- Cross wall of a small site robot's chassis. It holds two upright side plates parallel, each square to this wall, and carries the motor that drives a toothed belt.
- Datum: x from the machine's middle, z from the floor, y rearward from this wall's front face.
- Side plates: inner faces at x = ±110, with clear holes for M5 at y = 5, z = 30, 110 and 170.
- Motor: flange on the rear, shaft forward at x = 0, z = 52; pilot 36 across and 2 long, four M5 threads on a 50 circle at 45 degrees. It weighs 3 kg, reaches 215 to the rear and gives up to 4.8 N m.
- A channel's rear wall lies on the front face from z = 84 to 141. M6 screws for two idlers pass through both at x = ±35, z = 97.
- An M8 x 1 sensor looks forward at x = 0, z = 126.
- Free height: z = 9 to 186.
- Damp, with cement dust. 150 a year.

The wall has to be flat and square before anything else, since both side plates take their angle from it. I laser-cut it from 10 mm aluminium 6061, 220 x 175, and mill only the two edges that butt on the side plates; a laser edge isn't square enough for that.

Ten millimetres suits the edge threads: an M5 hole in the middle leaves 2.5 mm of wall on each side, and three per edge go 10 deep. It also gives the M8 x 1 sensor ten turns of thread, so a lock nut is enough to set it.

The motor's 4.8 N m on four screws at 25 mm radius is 48 N each, which friction between flange and wall carries. The pilot hole is 36.3, so the motor centres within 0.15. Its screws enter from the front, below the channel, where their heads stay clear. The plate is anodised.

CAD program (OpenSCAD, mm):

```openscad
// Bulkhead. The wall's front face, y = 0 in the brief, lies at y = 70 here.

$fn = 96;
eps = 0.01;

INNER_X = 110;
FLOOR_Z = 9;
CHANNEL_Y = [8, 70];
BULKHEAD_T = 10;
BULKHEAD_Z = 184;
BULKHEAD_Y = CHANNEL_Y[1];
BEAM_SENSOR_Z = 126;
SNUB_IDLER = [35, 97];
SWEEP_Z = 52;
SWEEP_PILOT = 36;
SWEEP_PCD = 50;
BOTH = [1, -1];
THREAD_PITCH = [[3, 0.5], [4, 0.7], [5, 0.8], [6, 1], [8, 1.25], [10, 1.5]];
CLEARANCE = [[3, 3.4], [4, 4.5], [5, 5.5], [6, 6.6], [8, 9]];
BULKHEAD_SCREW_ZS = [30, 110, 170];

// A hole through the wall, from front to back.
module through(x, z, d) {
    translate([x, BULKHEAD_Y - eps, z])
        rotate([-90, 0, 0])
            cylinder(d = d, h = BULKHEAD_T + 2 * eps);
}

// A blind tapped hole, from its mouth at the origin along +z.
module blind(size, depth) {
    r = size / 2;
    pitch = lookup(size, THREAD_PITCH);
    core = r - pitch / 2;
    floor_z = depth + 3 * pitch;
    rotate_extrude()
        polygon([
            [0, -eps], [r, -eps], [r, depth], [core, depth],
            [core, floor_z], [0, floor_z + 0.6 * core]
        ]);
}

module sweep_motor_holes() {
    through(0, SWEEP_Z, SWEEP_PILOT + 0.3);
    for (a = [45 : 90 : 315])
        through(SWEEP_PCD / 2 * cos(a), SWEEP_Z + SWEEP_PCD / 2 * sin(a),
                lookup(5, CLEARANCE));
}

module snub_screws() {
    for (s = BOTH)
        through(s * SNUB_IDLER[0], SNUB_IDLER[1], lookup(6, CLEARANCE));
}

module beam_sensor_thread() {
    through(0, BEAM_SENSOR_Z, 8);
}

// Threads in the wall's ends for the side plates' screws.
module inner_plate_threads() {
    for (s = BOTH, z = BULKHEAD_SCREW_ZS)
        translate([s * INNER_X, BULKHEAD_Y + BULKHEAD_T / 2, z])
            rotate([0, -90 * s, 0])
                blind(5, 10);
}

difference() {
    translate([-INNER_X, BULKHEAD_Y, FLOOR_Z])
        cube([2 * INNER_X, BULKHEAD_T, BULKHEAD_Z - FLOOR_Z]);
    sweep_motor_holes();
    snub_screws();
    beam_sensor_thread();
    inner_plate_threads();
}
```
